Four of these on every robot base, 1,200 a year, hold the ends of two 20 mm steel bumper tubes at a distance from the body's side. The tube's axis runs 20 mm out from the wall, and about the block's middle the wall has M5 nuts 20 mm fore and aft, an M4 nut at the middle and a 4.3 mm hole 10 mm ahead, all behind a slot 48 × 8 mm in the outer sheet; a sloping skin edge leaves 31 mm from the middle toward the nearer end of the base, up to 11 mm above the axis. People will lift the 29 kg base by its bumper ends, which puts 71 N on each block's tube, 195 mm from the block's middle, and the block must stay in place by itself while the tube is offered up.

A saw cut from flat bar and a little milling make this block: 60 × 22 × 14 mm of 6061-T6. It covers the wall's slot on all sides.

A groove of 10 mm radius, 4 mm deep, cradles the tube and leaves 10 mm of metal between tube and wall. Two 5.5 mm holes, 40 mm apart, pass the bumper's M5 screws. Lifting loads them as a couple, 71 × 195/40 = 346 N, plus half of the 71 N: about 380 N at most, which is light for M5.

The block has its own M4 screw in the middle. The head sits in an 8 mm counterbore, 6 mm from the wall, so it stays below the tube. One screw would let the block turn, so a 4 mm hole takes a pressed dowel that enters the wall. Screw and dowel have 0.25 and 0.15 mm of play to each side and stand only 10 mm apart, so the rear M5 hole can still lie 0.25 + 20 × 0.4/10 = 1.05 mm off its nut, with 0.25 mm to spare. The tube hides the M4 head, so the block is lined up first: run two M5 screws loosely through it into their nuts, tighten the M4 screw, and take them out again. The tube's screws then find their nuts at once.

The part in CadQuery (millimetres):

```python
"""Bumper block."""

import cadquery as cq

WIDTH = 570
SIDES = (1, -1)  # left, right; also front, rear
CLEAR = {2.2: 2.6, 2.5: 2.9, 3: 3.4, 4: 4.5, 5: 5.5, 6: 6.6, 8: 9}
BODY_Y = 255
TUBE_D = 20
BUMPER_Y = (WIDTH - TUBE_D) / 2
BLOCK_L = 60
BLOCK_H = 22
BLOCK_T = 14
BLOCK_PITCH = 40
BLOCK_SEAT = 6
BLOCK_SEAT_D = 8
DOWEL_X = 10
DOWEL_D = 4

tube = (
    cq.Workplane("YZ")
    .center(0, BUMPER_Y - BODY_Y)
    .circle(TUBE_D / 2)
    .extrude(BLOCK_L, both=True)
)

block = (
    cq.Workplane("XY")
    .box(BLOCK_L, BLOCK_H, BLOCK_T, centered=(True, True, False))
    .faces(">Z")
    .workplane()
    .pushPoints([(a * BLOCK_PITCH / 2, 0) for a in SIDES])
    .hole(CLEAR[5])
    # a screw and a dowel of its own hold it while the bumper goes on
    .pushPoints([(0, 0)])
    .cboreHole(CLEAR[4], BLOCK_SEAT_D, BLOCK_T - BLOCK_SEAT)
    .pushPoints([(DOWEL_X, 0)])
    .hole(DOWEL_D)
    .cut(tube)
)

result = block
```
